Design the cap that closes the bottom outlet of a spraying drone's tank and turns the liquid sideways into a hose. The operator removes it by hand, often in wet gloves, to clean the strainer.

Measured from the cap's open rim, z = 0, into the cap:
- It screws onto an M36 × 2 neck, 10 mm long with a 24 mm bore.
- It presses a 36 × 29 mm gasket, 2 mm thick, by 0.3 mm against the neck's end. The strainer's rim, 28.6 × 1.6 mm, is trapped inside the gasket.
- The cap's rim stays clear of the tank wall, from which the neck stands.
- One hose fitting leaves at right angles to the axis: M8 thread 16 mm long, sealed by a washer 12 mm across that squeezes to 0.85 mm.
- Up to 5 l/min of spray chemicals at 0.03 bar.
- One per aircraft, 120 a year.

I turn the cap from polypropylene bar, which stands the chemicals, and mill its port and grips.

The seat lies 10.5 mm deep. With 1.7 mm of gasket the rim stops 8.8 mm down the 10 mm neck, clear of the tank. Between thread and seat a relief, 36.6 mm across and 4 mm wide, lets the threading tool run out and houses the gasket.

A 12 mm well collects the liquid. The M8 port crosses it 16.5 mm from the rim, which leaves 2 mm of plastic under the seat. From the well to a flat 22 mm off the axis there are 16 mm of thread, so the fitting's end stays out of the flow. On the 46 mm body that flat is 13 mm wide, enough for the washer.

Six finger flutes, 2.5 mm deep, give a wet glove its grip. They are spaced so that the port falls between two of them.

The part in OpenSCAD (millimetres):

```openscad
// Outlet cap.

$fn = 96;

eps = 0.01;
lead_in = 0.5;
outlet_d = 36;
outlet_relief = [36.6, 4];
outlet_chamfer = 1.5;
// depths from the cap's rim
outlet_cap_d = 46;
outlet_cap_h = 25;
outlet_cap_seat = 10.5;
outlet_cap_well = [12, 22];
port_depth = 16.5;
outlet_flutes = 6;
outlet_flute = [10, 25.5, 7];  // finger flutes: diameter, radius of their centres, end over the rim
port_flat = 22;

outlet_thread = outlet_cap_seat - outlet_relief[1];
outlet_outside = [
    [outlet_cap_d / 2 - lead_in, 0],
    [outlet_cap_d / 2, lead_in],
    [outlet_cap_d / 2, outlet_cap_h - outlet_chamfer],
    [outlet_cap_d / 2 - outlet_chamfer, outlet_cap_h],
    [0, outlet_cap_h]
];
outlet_inside = [
    [0, outlet_cap_well[1]],
    [outlet_cap_well[0] / 2, outlet_cap_well[1]],
    [outlet_cap_well[0] / 2, outlet_cap_seat],
    [outlet_relief[0] / 2, outlet_cap_seat],
    [outlet_relief[0] / 2, outlet_thread],
    [outlet_d / 2, outlet_thread],
    [outlet_d / 2, 0]
];

module cap() {
    difference() {
        rotate_extrude()
            polygon(concat(outlet_outside, outlet_inside));

        // tapped M8 for the hose fitting
        translate([0, 0, port_depth])
            rotate([90, 0, 0])
                cylinder(d = 8, h = outlet_cap_d);

        // the fitting's seal bears on this flat
        translate([-outlet_cap_d / 2, -port_flat - outlet_cap_d, -eps])
            cube([outlet_cap_d, outlet_cap_d, outlet_cap_h + 2 * eps]);

        for (i = [0 : outlet_flutes - 1])
            rotate([0, 0, i * 360 / outlet_flutes])
                translate([outlet_flute[1], 0, outlet_flute[2]])
                    cylinder(d = outlet_flute[0], h = outlet_cap_h);
    }
}

cap();
```
